Each side of a robot's cradle is a steel plate 15 mm thick, and we want it doubled where the robot's weight comes in. Design the doubling piece; there is one for each side, so two a year. It lies flat on the plate's outer face. Take the middle of a row of five M8 threads in that face as datum: they stand at −70, −35, 0, 35 and 70 mm along a line parallel to the loaded edge, 34 mm below it. The threads go right through the plate. The plate may have to carry a bending moment of 300 N m here over a depth of 65 mm, so allow for 4.6 kN along your piece. It is used indoors, in plain sight, and people brush past it.

The piece works in tension or compression along its length, so a plain flat bar does the job. I cut it by laser from 5 mm mild steel, like the plate under it, and paint it.

It is 26 mm wide. Beside a 9 mm screw hole 17 × 5 = 85 mm² remain, and 4.6 kN give 54 MPa there, less than a quarter of the steel's yield. This assumes that the strap takes the whole force, while in fact the plate shares it.

The length is 176 mm, which leaves 18 mm from the last hole to each end. The upper edge stays 21 mm below the loaded edge of the plate, clear of whatever is mounted there.

All five threads are used, with clearance holes, so the strap is clamped along its whole length. M8 × 16 screws reach 11 mm into the plate. The corners are rounded to 4 mm, since people pass close by. That alone would leave the edges round the outer face as sharp as the laser cuts them, and they could scratch an arm. So I chamfer them by 0.5 mm all round, with a file, before the strap is painted.

CAD program (build123d, mm):

```python
"""Cradle strap."""

from dataclasses import dataclass
from build123d import *

CLEAR = {2: 2.4, 2.5: 2.9, 3: 3.4, 4: 4.5, 5: 5.5, 6: 6.6, 8: 9, 10: 11, 12: 13.5}
DOWN = (Align.CENTER, Align.CENTER, Align.MAX)


@dataclass
class Hole:
    """A line of the hole table. Its frame stands on the mouth, z out of the piece."""
    at: Location
    d: float
    depth: float
    thread: bool = False
    through: bool = False
    countersink: float = 0


HOLE_TABLE = []


def cut_cylinders(face, points, d, depth):
    with Locations(*[face.location * Pos(*p) for p in points]):
        Cylinder(d / 2, depth, align=DOWN, mode=Mode.SUBTRACT)


def drill(face, points, d, depth, **kind):
    """Holes into a face: a plane whose normal points out of the piece."""
    cut_cylinders(face, points, d, depth)
    HOLE_TABLE.extend(Hole(face.location * Pos(*p), d, depth, **kind) for p in points)


def top(z):
    return Plane.XY.offset(z)


STRAP = (176, 26, 5)
STRAP_SCREWS = (-70, -35, 0, 35, 70)

with BuildPart() as part:
    with BuildSketch():
        RectangleRounded(*STRAP[:2], 4)
    extrude(amount=STRAP[2])
    chamfer(part.faces().sort_by(Axis.Z)[-1].edges(), 0.5)  # round the outer face, which people brush past; before painting
    drill(top(STRAP[2]), [(x, 0) for x in STRAP_SCREWS], CLEAR[8], STRAP[2])

result = part.part
```
